We need the plate that closes the back of a reducer's rotating carrier. Take its front face as datum and measure backward.

Two posts meet that face, square to the crank line, each spanning radius 30 to 52 and 72 degrees. They offer four M10 threads at radius 41, 20 degrees either side of each post's middle, and two 8 mm dowels, one on each post's middle, at radii 41 and 44, standing out 9 mm. The joint passes 1,029 Nm at worst.

A main bearing, 115 bore x 15, reaches back to 14 mm, with a 1 mm ground shim behind it. Two crank bearing cups, 38 x 12.5, sit 36 mm either side of centre and end at 15.2 mm, each with a 1 mm shim behind. They push backward and must have no play. A pinion with a 23 mm tip enters through the middle. Everything stays inside a 145 mm bore and within 25 mm of the datum. Keep it light.

A forged 42CrMo4 disc, 20 mm thick, gives room for both bearing seats. A 122 mm flange at the back supports the main bearing's shim.

The cup bores run straight through at 37.98 mm, so the cups press in from the front. Each shim rests on a circlip in a 40 mm groove, which needs no shoulder and lets the cup seats be bored in one pass with the carrier bolted on. That pass also fixes their alignment.

Two pockets, milled 11 mm deep from the back, lighten the plate and sink the 10 mm screw heads 1 mm below its surface. They leave 9 mm under the heads. If friction failed, each dowel would carry 1,029/0.085 = 12.1 kN, or 241 MPa in shear, which a hardened dowel bears. The centre hole is 27 mm, 2 mm clear of the pinion all round.

The model, in CadQuery:

```python
"""Rear plate. z = 0 is its back face and z runs forward, so the brief's datum, the front face, is at z = 20. The cranks lie along x."""

import math
import cadquery as cq

MID_Z = 33  # middle of the pin ring
EDGE = 0.5  # usual chamfer
LEAD_IN = 0.8  # chamfer where a bearing goes on
RELIEF_W, RELIEF_DEPTH = 2, 0.3  # grinding relief at the main bearing seats
CRANK_R = 36
PASSAGE_D = 27  # the pinion's way through the plate
MAIN_D = 115
MAIN_INNER_W = 15
TAPER_OUT_D = 38
TAPER_W = 15
CAGE_W = 12
PRESS = 0.02
CUP_SEAT_D = TAPER_OUT_D - PRESS  # the middle of ISO 286 N6
RIB_W = 24
RIB_Z0 = MID_Z - RIB_W / 2
POST_H, POST_R1, POST_CORNER_R = 26, 52, 6
POST_Z0 = MID_Z - POST_H / 2
PLATE_D, PLATE_EDGE, SHIM_T = 122, 1, 1  # the shims are ground to preload the main bearings with 4.5 kN and each crank's with 0.8
PLATE_FLANGE_Z = RIB_Z0 - MAIN_INNER_W - SHIM_T
SCREW_R, SCREW_SPREAD, SCREW_Z = 41, 20, 11
HOLLOW_R0, HOLLOW_ANGLE = 19, 80  # pockets that sink the screw heads and lighten the plate
SCREW_HOLE_D = 11  # ISO 273 for M10
DOWEL_D = 8
DOWEL_R = (41, 44)  # unequal, so that the plate goes back on only as it was bored
CLIP_T = 1.5
CLIP_GROOVE_D = 40
CLIP_GROOVE_W = 1.6
CAGE_PLAY = 0.2
THROW_END = CAGE_W + CAGE_PLAY
WASHER_T = 1
CONE_AT = THROW_END + WASHER_T
CRANK_SHIM_Z = MID_Z - CONE_AT - TAPER_W - SHIM_T
CLIP_Z = CRANK_SHIM_Z - CLIP_T


def polar(radius, angle):
    return radius * math.cos(math.radians(angle)), radius * math.sin(math.radians(angle))


CRANK_SPOTS = [(CRANK_R, 0), (-CRANK_R, 0)]
SCREW_SPOTS = [polar(SCREW_R, side + k * SCREW_SPREAD) for side in (90, 270) for k in (-1, 1)]
DOWEL_SPOTS = [(0, DOWEL_R[0]), (0, -DOWEL_R[1])]


def turned(corners):
    """A turned body to add or cut."""
    return cq.Workplane("XZ").polyline(corners).close().revolve(360, (0, 0, 0), (0, 1, 0))


seat, relief = (MAIN_D + PRESS) / 2, MAIN_D / 2 - RELIEF_DEPTH
cup, groove = CUP_SEAT_D / 2, CLIP_GROOVE_D / 2
passage, rim = PASSAGE_D / 2, PLATE_D / 2

plate = turned([
    (passage + PLATE_EDGE, 0), (rim - PLATE_EDGE, 0), (rim, PLATE_EDGE), (rim, PLATE_FLANGE_Z),
    (relief, PLATE_FLANGE_Z), (relief, PLATE_FLANGE_Z + RELIEF_W), (seat, PLATE_FLANGE_Z + RELIEF_W),
    (seat, POST_Z0 - LEAD_IN), (seat - LEAD_IN, POST_Z0),
    (passage + EDGE, POST_Z0), (passage, POST_Z0 - EDGE), (passage, PLATE_EDGE)])

crank_bore = turned([
    (0, 0), (cup + EDGE, 0), (cup, EDGE), (cup, CLIP_Z), (groove, CLIP_Z), (groove, CLIP_Z + CLIP_GROOVE_W), (cup, CLIP_Z + CLIP_GROOVE_W),
    (cup, POST_Z0 - EDGE), (cup + EDGE, POST_Z0), (0, POST_Z0)])
for x, y in CRANK_SPOTS:
    plate = plate.cut(crank_bore.translate((x, y, 0)))

right, left = 90 - HOLLOW_ANGLE / 2, 90 + HOLLOW_ANGLE / 2
hollow = (
    cq.Workplane("XY")
    .moveTo(*polar(HOLLOW_R0, right))
    .lineTo(*polar(POST_R1, right))
    .threePointArc((0, POST_R1), polar(POST_R1, left))
    .lineTo(*polar(HOLLOW_R0, left))
    .threePointArc((0, HOLLOW_R0), polar(HOLLOW_R0, right))
    .close()
    .extrude(SCREW_Z)
    .edges("|Z")
    .fillet(POST_CORNER_R)
)
plate = plate.cut(hollow).cut(hollow.mirror("XZ"))
# the mouths of the hollows; every other edge on the back face is centred on y = 0
plate = plate.edges("<Z").filter(lambda e: abs(e.Center().y) > 5).chamfer(EDGE)

result = (
    plate.faces(">Z")
    .workplane(origin=(0, 0, POST_Z0))
    .pushPoints(SCREW_SPOTS)
    .hole(SCREW_HOLE_D)
    .faces(">Z")
    .workplane(origin=(0, 0, POST_Z0))
    .pushPoints(DOWEL_SPOTS)
    .cskHole(DOWEL_D - PRESS, DOWEL_D + 2 * EDGE, 90)
)
```
